This is the upper half of a survey drone's round fuselage; 200 a year. Stations run aft from the nose, on the fuselage axis.

- Outer radius: 18 mm at station 12, 38 at 90, 43.2 at 240, 46 at 560, 41 at 690, 31.5 at the open end, 748.
- It meets the lower half on the axis plane. Bonding bands of the inner frames lie 1.15 mm under the outer surface.
- Both flanks let wing fittings through: a 10 mm pilot at station 337, 11 mm above the seam; a 20 × 3 mm tongue at 496, 7 mm up; an 18 mm tube at 535, 6 mm up.
- A 4 mm pitot tube leaves the nose on the axis.
- A switch well, 20 mm across, lies at station 260, 60 degrees left of the top. A sunk M3 head lies at 740, 45 degrees left.
- Cooling air leaves on top near station 733.
- Dark paint, sun, rain, knocks in handling.

A thin, tough half-round that the frames already support does not need a stiff laminate. I vacuum-form it in polycarbonate. A 1 mm wall leaves 0.15 mm for glue over the frames' bands. Splitting on the axis plane gives a half that lifts straight off its mould.

All openings are cut after forming. The wing fittings get notches open to the seam, 16, 28 and 26 mm long, which the router cuts from above. They rise about 21, 15 and 19 mm and clear every fitting. Seen from above, their corners have a 4.2 mm radius. On the steep wall itself that tightens to between 1.1 and 2 mm at the top of each notch, which is still more than the wall's thickness and leaves no sharp corner for a crack to start from.

The air slot is 36 × 9 mm. The switch hole is 20 mm, and the tail screw's is 7.5 mm, so its head passes through and clamps the frame, not the thin shell. Both are drilled square to the fuselage axis in a jig. Half of the 4.2 mm pitot hole falls in this piece.

The part in FreeCAD (millimetres):

```python
"""Upper shell."""

import math

import FreeCAD as App
import Part
from FreeCAD import Vector

FIT = 0.2
TAIL = 748
HULL = [(0, 0), (3, 9.5), (12, 18), (40, 29.5), (90, 38), (150, 41.5), (240, 43.2), (330, 44.5), (440, 45.7),
        (560, 46), (630, 45), (690, 41), (725, 36), (TAIL, 31.5), (TAIL + 25, 26)]  # station, radius
OUTLET_Y, OUTLET_LENGTH, OUTLET_WIDTH = 733, 9, 36  # cooling slot on top of the tail
WALL = 1
RIM_NOTCHES = [(337, 16, 39.5), (496, 29, 43.5), (535, 26, 42)]  # station, length, x
PITOT_BORE = 4.2
SWITCH_Y = 260
SWITCH_ANGLE = 60
SWITCH_WELL = 20
TAIL_SCREW_Y = 740
TAIL_SCREW_ANGLE = 45
TAIL_SCREW_HOLE = 7.5
ROOT_X = 54
TRIM_CORNER = 1.5
NOTCH_CORNER = 4.2


def spline(points, start_tangent, end_tangent):
    """A cubic spline through the points, with chord-length knots and the given end derivatives."""
    last = len(points) - 1
    steps = [(b - a).Length for a, b in zip(points, points[1:])]
    chords = [(b - a) * (1 / h) for a, b, h in zip(points, points[1:], steps)]

    # Relax the inner derivatives until the curvature is continuous
    slopes = [start_tangent] + chords[1:] + [end_tangent]
    for _ in range(60):
        for i in range(1, last):
            before, after = steps[i - 1], steps[i]
            total = (chords[i - 1] * 3 - slopes[i - 1]) * after + (chords[i] * 3 - slopes[i + 1]) * before
            slopes[i] = total * (1 / (2 * (before + after)))

    poles = [points[0], points[0] + slopes[0] * (steps[0] / 3)]
    for i in range(1, last):
        near = points[i] + slopes[i] * (steps[i] / 3)
        far = points[i + 1] - slopes[i + 1] * (steps[i] / 3)
        poles.append(near - (far - near) * (steps[i - 1] / steps[i]))
    poles += [points[-1] - slopes[-1] * (steps[-1] / 3), points[-1]]

    knots = [0.0]
    for h in steps:
        knots.append(knots[-1] + h)
    curve = Part.BSplineCurve()
    curve.buildFromPolesMultsKnots(poles, [4] + [1] * (last - 1) + [4], knots, False, 3)
    return curve


def hull_meridian(inset=0):
    """The fuselage's keel line, or the line that lies inset inside it; it runs on past the tail."""
    meridian = spline([Vector(0, y, -r) for y, r in HULL], Vector(0, 0, -1), Vector(0, 0.975, 0.22))
    if inset:
        shares = [(k / 24) ** 2 for k in range(25)]
        length = meridian.length()
        points, tangents = [], []
        for s in shares:
            point, tangent = meridian.getD1(meridian.parameterAtDistance(s * length, 0))
            tangent.normalize()
            points.append(point + Vector(1, 0, 0).cross(tangent) * inset)
            tangents.append(tangent)
        meridian = spline(points, tangents[0], tangents[-1])
    return meridian


def hull(inset=0):
    meridian = hull_meridian(inset)
    start, rim = meridian.StartPoint, meridian.EndPoint
    end = Vector(0, rim.y, 0)
    outline = Part.Wire([meridian.toShape(), Part.makeLine(rim, end), Part.makeLine(end, start)])
    return Part.Face(outline).revolve(Vector(0, 0, 0), Vector(0, 1, 0), 360)


SHELL_HOLES = [(SWITCH_Y, SWITCH_ANGLE, SWITCH_WELL), (TAIL_SCREW_Y, TAIL_SCREW_ANGLE, TAIL_SCREW_HOLE)]


def cutout(x, y, width, length, corner):
    """An upright block with rounded corners, centred on x, y in plan."""
    block = Part.makeBox(width, length, ROOT_X, Vector(x - width / 2, y - length / 2, 0))
    return block.makeFillet(corner, [e for e in block.Edges if e.BoundBox.ZLength > ROOT_X / 2])


def shell_cutouts():
    """What is routed out of a formed shell."""
    cutouts = []
    for y, length, x in RIM_NOTCHES:
        for hand in (1, -1):
            cutouts.append(cutout(hand * (x + 5), y, 10, length, NOTCH_CORNER))
    cutouts.append(cutout(0, OUTLET_Y, OUTLET_WIDTH, OUTLET_LENGTH, TRIM_CORNER + FIT))
    return cutouts


upper_space = Part.makeBox(2 * ROOT_X, TAIL + 10, ROOT_X, Vector(-ROOT_X, -10, 0))
half = hull().common(upper_space)
half = half.cut(hull(WALL))
half = half.cut(Part.makeCylinder(PITOT_BORE / 2, 4 * WALL, Vector(0, -2 * WALL, 0), Vector(0, 1, 0)))
for tool in shell_cutouts():
    half = half.cut(tool)
for y, angle, d in SHELL_HOLES:
    # angle in degrees from the top toward the left
    outward = Vector(math.sin(math.radians(angle)), 0, math.cos(math.radians(angle)))
    half = half.cut(Part.makeCylinder(d / 2, ROOT_X, Vector(0, y, 0), outward))

result = half
Part.show(result)
```
